- Runs through the hollow motor shaft of a robot joint. It carries the arm's leads and turns the output encoder at the far end. 150 a year, three in each robot.
- Datum: the stop in the output flange, distances going back from it.
- Flange: bore 17.99, 14.5 long; the tube must stay fast in it.
- A lip seal for an 18 shaft runs on the tube from 50.5 to 53.5. It spins with the motor at up to 3,600 rpm and keeps grease in.
- Motor shaft: 19 bore, from 53.5 to 123.
- Bearing 17 × 23 × 4: its front face must stop at 123.5. The encoder ring follows, on the same 17 seat, and ends at 131.
- Leads and their plugs need a 15 bore.
- Torque: only the friction of seal and bearing.

Between a 15 bore for the plugs and a 19 bore in the motor shaft there is room for a thin tube and little else. At 18.01 outside it has a 1.5 wall and runs 0.5 clear of the shaft.

The seal's lip rubs at π × 0.018 × 60 ≈ 3.4 m/s. That would wear a soft surface such as aluminium, and bare stainless steel 304 is too soft as well: it has about 200 HV and can't be hardened by heat, while a lip at this speed wants some 45 HRC, or 450 HV. It would wear a groove and let grease through. So the tube is of 304, which doesn't rust where it stays bare, with hard chrome of some 900 HV on the 18 outside, 0.05 thick once it is ground to 18.01. The model below has the size over the chrome. Grinding also gives the 0.02 press fit in the flange, which is plenty for friction torque.

Drawn tube of 20 × 2.5 already has the right bore. It is sawn a little over length, turned to 131 at the ends and to 17.91 where the chrome goes, chromed with all else masked, and ground.

At 123.5 the outside steps down to 17.01. This shoulder stops the bearing, and the encoder ring stops on the bearing, so one turned length sets the encoder's gap. Under the journal 1 mm of wall remains, enough as nothing loads it. Small chamfers at both ends ease flange and bearing on.

The tube goes through the seal journal first, and the shoulder's square edge, 0.5 high, would cut the lip. A chamfer there would take away the bearing's stop, so a thin greased sleeve, 18 outside and with a tapered nose, covers the journal until it is through. The sleeve passes the motor shaft's 19 bore too, and is drawn off at the back before the bearing goes on.

CAD program (CadQuery, mm):

```python
"""Large output tube. Its front end, which lies on the flange's stop, is at z = 11; distances back from there run toward -z."""

import cadquery as cq

brake_end = -108
tube = (18, 1.5)
spigot_top = 13
tube_bearing = (17, 23, 4)
TIGHT = 0.01


def turned(profile):
    """Revolves a profile of (diameter, z) about z."""
    return cq.Workplane("XZ").polyline([(d / 2, z) for d, z in profile]).close().revolve(360, (0, 0, 0), (0, 1, 0))


def tube_ends():
    return brake_end - 12, spigot_top - 2


def tube_bearing_z():
    return brake_end - 4.5 - tube_bearing[2]


def tube_profile():
    """From the front: the flange's seat, the track of the lip seal, the shoulder that its rear bearing stops on, and the journal for this and the encoder ring.
    The outside in front of the shoulder is drawn over its hard chrome, 0.05 thick."""
    (rear, front), c, d, bore, journal = tube_ends(), 0.3, tube[0] + TIGHT, tube[0] - 2 * tube[1], tube_bearing[0] + TIGHT
    step = tube_bearing_z() + tube_bearing[2]
    return [(bore, front), (d - 2 * c, front), (d, front - c), (d, step), (journal, step), (journal, rear + c), (journal - 2 * c, rear), (bore, rear)]


result = turned(tube_profile())
```
